Owners open the roller guard of a floor robot to cut out hair, with one finger on each of two latches. This is the right one. Datum: robot centre on the floor, x right, y forward, z up, mm.

The latch is carried by the guard, on a boss at (44, −56.4) whose face looks down at z 6, with a pilot hole for a 2.2 screw. It must catch on the head's flange, whose rear edge is at y −53.7 and whose top is at z 11.2, near x 66. A lug of the guard at x 55 to 62.6 has its lower face at z 7.6 and hangs on the latch. The guard's rim stops under the flange, at z 9.2, and its rear wall stands at y −52.44 beside the foot of the latch.

Stay ahead of y −60.5, where the dust bin begins, and above z 2.5. Allow 3 N of hanging load. The latch should close by itself when the guard is pushed home. 300,000 a year.

A finger can reach the latch only from below, so the spring is a leaf that lies along the guard and bends to the rear. It is acetal, 1.6 mm thick and 4.5 mm high, and runs from the screwed foot to a barb at x 66.

The barb lies 1 mm over the flange. Its near end, at x 63.3, must come off too: that point lies 13.3 mm from the foot, and the finger pushes at 16 mm. That bends the leaf to 3 × 1.6 × 16 × 1 / (13.3² × (3 × 16 − 13.3)) = 1.3% strain, which acetal repeats without taking a set, and asks about 4 N of the finger. A sloping top on the barb lets the guard snap shut. The barb's underside lies at z 11.4, which leaves 0.2 mm of play above the flange: with both at z 11.2, a latch moulded 0.1 mm low might not click in. The guard can sink by that play before the barb holds it.

The leaf's upper edge is at z 7.6, right under the guard's lug, so the hanging load goes through its stiff direction. A tab 6 mm wide sticks out to the rear for the finger. Its lowest face is at z 3.1, or 2.9 when the guard has sunk, clear of the floor limit. Its rear edge is at y −58.3 at rest, and as the barb comes off, the tab's outer corner swings back to about y −59.95. That is 0.55 mm short of the limit; a tab 1 mm longer would pass it by 0.45 mm. Leaf, barb, tab and foot are one moulding.

One screw holds the foot, and the finger's 4 N at 22 mm turns it with 88 N mm. If the screw's grip slackens, only the guard's rear wall stops the foot. With a foot that ended at x 40 and a 2.6 mm hole, the gap of 0.16 mm there and the 0.2 mm round the screw would let the barb's near end swing back 0.2 + 0.36 × 19.3 / 3.2 = 2.4 mm, and its hold on the flange is only 1 mm. So the foot runs on along the wall to x 32, and its hole is 2.3 mm wide, which leaves 0.05 mm round the screw. Together they cut that swing to 0.05 + 0.21 × 19.3 / 11.2 = 0.4 mm.

The model, in FreeCAD:

```python
"""Right guard latch. A leaf along the rear of the guard; a finger pushes its tab back."""

import math

import FreeCAD as App
import Part
from FreeCAD import Vector

THIN = 1.6
DEEP_DRAFT = 0.6
LATCH_HOLE = 2.3  # close round the 2.2 screw, so that the foot can hardly shift
CATCH_PLAY = 0.2  # between the barb and the head's flange
ROLLER_Y = (-3, -34)
HEAD_Z = 9.2
ARCH_R = 16.3
HEAD_WALL = 2
GUARD_Z = 2.5
GUARD_LATCH_X, LATCH_SCREW, LATCH_EYE_Z, LATCH_ARM_TOP = 66, (44, -56.4), 6, 7.6


def block(x0, x1, y0, y1, z0, z1):
    return Part.makeBox(x1 - x0, y1 - y0, z1 - z0, Vector(x0, y0, z0))


def rect(x0, x1, y0, y1, z):
    corners = [Vector(x0, y0, z), Vector(x1, y0, z), Vector(x1, y1, z), Vector(x0, y1, z)]
    return Part.makePolygon(corners + corners[:1])


HEAD_REAR = ROLLER_Y[1] - ARCH_R - HEAD_WALL

(x, y), face, (x0, x1), catch = LATCH_SCREW, HEAD_REAR - 1.5, (GUARD_LATCH_X - 3, GUARD_LATCH_X + 3), HEAD_Z + 2 + CATCH_PLAY
under = LATCH_EYE_Z - THIN

# the foot runs on along the guard's wall, which keeps it from turning
foot = block(x - 12, x + 6, y - 2.8, HEAD_REAR - 0.3, under, LATCH_EYE_Z)
foot = foot.makeFillet(0.8, [e for e in foot.Edges if e.BoundBox.ZLength > THIN / 2])

leaf = block(x + 3, x1, face - THIN, face, GUARD_Z + 0.6, LATCH_ARM_TOP)
tab = block(x0, x1, face - 4.5, face, GUARD_Z + 0.6, LATCH_EYE_Z)

top = catch + 2.4
inset = (top - LATCH_ARM_TOP) * math.tan(math.radians(DEEP_DRAFT))
arm = Part.makeLoft([
    rect(x0, x1, face - THIN, face, LATCH_ARM_TOP),
    rect(x0 + inset, x1 - inset, face - THIN + inset, face - inset, top),
], True, True)

profile = [(face - 0.5, catch), (face + 1.1, catch), (face + 1.1, catch + 0.4), (face - 0.1, top), (face - 0.5, top)]
points = [Vector(x0 + 0.3, py, pz) for py, pz in profile]
barb = Part.Face(Part.makePolygon(points + points[:1])).extrude(Vector(x1 - x0 - 0.6, 0, 0))

latch = foot.multiFuse([leaf, tab, arm, barb])
latch = latch.cut(Part.makeCylinder(LATCH_HOLE / 2, THIN + 2, Vector(x, y, under - 1)))

result = latch.removeSplitter()
Part.show(result)
```
